- Rear half of the outer cover round a robot's base, from near the floor up to a lidar's slot. 200 a year, and as many front halves, which must match it in outline at the joint on the side line.
- Datum: robot axis and floor.
- Inside: a plate of 232 mm radius with its top at 209 mm and M4 threads at (±207, 83.5) carries the top. Brackets with M3 threads stand 3.5 degrees behind each side, 92 mm up. Castors sweep to radius 241 mm, 25 mm up. A chassis plate of 240 mm radius lies 70 to 74 mm up.
- A 40 mm tube rises from the upper plate at (0, 160), and 20 mm pillars at (±110, 110).
- At the rear, a charging panel of 110 × 90 mm, corners R8, is centred 130 mm up. Its contacts stand 248.5 mm from the axis and must be reached.
- Ultrasonic sensors, 20 mm, at 30 degrees to each side of the rear; a 19 mm switch at 55 degrees to the left. All are 150 mm up.
- It takes knocks, daily wiping and 8 mm door strips.

At 200 a year, a cover almost 500 mm across does not repay an injection mould. It is vacuum-formed from ABS in a hollow tool that gives the outside face. The front half has the same outline but for a scoop in its front, so one round tool with that scoop forms both together, and a saw parts them at the seam.

The wall is drawn at 3 mm, which is its average. The formed pot has about 2.4 times the area of its mouth, so the sheet must start 8 mm thick. The wall comes out thinner at the top edge, which the sheet reaches last and which must take knocks, so a plug pushes the hot sheet in before the vacuum draws it; a first pot is still to be sawn through, to check that at least 2 mm is left there. Near the bottom the wall is thicker, and may grow inward to 5 mm, which leaves 0.7 mm to the chassis plate. The radius grows from 243 mm at the top to 246.5 mm at the bottom, which is the draft that frees it and also clears the castors. The lower edge is 32 mm up, well above door strips. The contacts stay about 4 mm proud of the skin.

The top edge is rounded at 10 mm. A ledge runs inward to radius 170 mm and rests on the plate; a notch 42 mm wide lets the tube through.

A router cuts the panel's opening with a 1 mm gap all round. The holes for sensors, switch and screws are drilled in a jig.

CAD program (FreeCAD, mm):

```python
"""Rear skirt."""

import math
import FreeCAD as App
import Part
from FreeCAD import Vector

CLEAR = {3: 3.4, 4: 4.5, 5: 5.5, 6: 6.6}
SUNK_HEAD = {3: 6.7, 4: 9, 5: 11.2}
WALL = 3
SKIRT_Z, SKIRT_TOP, SKIRT_EDGE = 32, 212, 10
SKIRT_R, SKIRT_TOP_R = 246.5, 243  # 1 degree of draft
SKIRT_SCREW_R, SKIRT_SCREW_ANGLE = 223, 22
SKIRT_OPEN_R, SKIRT_SIDE_Z, SKIRT_SIDE_ANGLE = 170, 92, 3.5  # it parts at both sides, and each half draws off by itself
SEAM = 1
TUBE_D = 40
TUBE_Y = 160
PANEL = (110, 90, 15)
PANEL_Z = 130
PANEL_CORNER = 8
BARREL_HOLE = 19.25
SWITCH_ANGLE, SWITCH_Z = 55, 150
SONAR_D, SONAR_Z, SONAR_ANGLE = 20, 150, 30
X, Y, Z = Vector(1, 0, 0), Vector(0, 1, 0), Vector(0, 0, 1)


def sin(angle):
    return math.sin(math.radians(angle))


def cos(angle):
    return math.cos(math.radians(angle))


def skirt_radius(z):
    return SKIRT_R + (SKIRT_TOP_R - SKIRT_R) * (z - SKIRT_Z) / (SKIRT_TOP - SKIRT_Z)


def seat(turn, z):
    """A point on the skirt's side, and the direction square out of it."""
    rotation = App.Rotation(Z, turn)
    point = rotation.multVec(Vector(skirt_radius(z), 0, z))
    axis = rotation.multVec(Vector(SKIRT_TOP - SKIRT_Z, 0, SKIRT_R - SKIRT_TOP_R))
    axis.normalize()
    return point, axis


def side_hole(radius, point, axis):
    return Part.makeCylinder(radius, 4 * WALL, point - axis * (2 * WALL), axis)


SKIRT_SCREWS = [(i * SKIRT_SCREW_R * cos(SKIRT_SCREW_ANGLE), SKIRT_SCREW_R * sin(SKIRT_SCREW_ANGLE)) for i in (1, -1)]
SKIRT_SIDES = (SKIRT_SIDE_ANGLE, 180 - SKIRT_SIDE_ANGLE)
SONARS = [(Vector(skirt_radius(SONAR_Z) * sin(a), skirt_radius(SONAR_Z) * cos(a), SONAR_Z), Vector(sin(a), cos(a), 0)) for a in (SONAR_ANGLE, -SONAR_ANGLE)]


def skirt_body(inset=0):
    """The skirt as a solid, or with an inset the room inside it."""
    top = SKIRT_TOP - inset
    body = Part.makeCone(SKIRT_R - inset, SKIRT_TOP_R - inset, top - SKIRT_Z, Vector(0, 0, SKIRT_Z))
    rim = [e for e in body.Edges if e.CenterOfMass.z > top - 0.01]
    return body.makeFillet(SKIRT_EDGE - inset, rim)


def top_hole(radius, x=0, y=0):
    return Part.makeCylinder(radius, 3 * WALL, Vector(x, y, SKIRT_TOP - 2 * WALL))


def panel_opening():
    width, height, depth = PANEL[0] + 2 * SEAM, PANEL[1] + 2 * SEAM, 20
    opening = Part.makeBox(width, depth, height, Vector(-width / 2, SKIRT_R - depth, PANEL_Z - height / 2))
    corners = [e for e in opening.Edges if e.BoundBox.YLength > depth / 2]
    return opening.makeFillet(PANEL_CORNER + SEAM, corners)


skirt = skirt_body().cut(skirt_body(WALL))
skirt = skirt.common(Part.makeBox(4 * SKIRT_R, 2 * SKIRT_R, 2 * SKIRT_TOP, Vector(-2 * SKIRT_R, SEAM / 2, 0)))

# the middle, and a notch for the cable tube
skirt = skirt.cut(top_hole(SKIRT_OPEN_R))
skirt = skirt.cut(top_hole(TUBE_D / 2 + 1, 0, TUBE_Y))
for x, y in SKIRT_SCREWS:
    skirt = skirt.cut(top_hole(CLEAR[4] / 2, x, y))

for turn in SKIRT_SIDES:  # countersunk
    point, axis = seat(turn, SKIRT_SIDE_Z)
    skirt = skirt.cut(side_hole(CLEAR[3] / 2, point, axis))
    skirt = skirt.cut(Part.makeCone(0, SUNK_HEAD[3], SUNK_HEAD[3], point - axis * (SUNK_HEAD[3] / 2), axis))

skirt = skirt.cut(panel_opening())
for point, axis in SONARS:
    skirt = skirt.cut(side_hole(SONAR_D / 2, point, axis))
skirt = skirt.cut(side_hole(BARREL_HOLE / 2, *seat(90 - SWITCH_ANGLE, SWITCH_Z)))

result = skirt
Part.show(result)
```
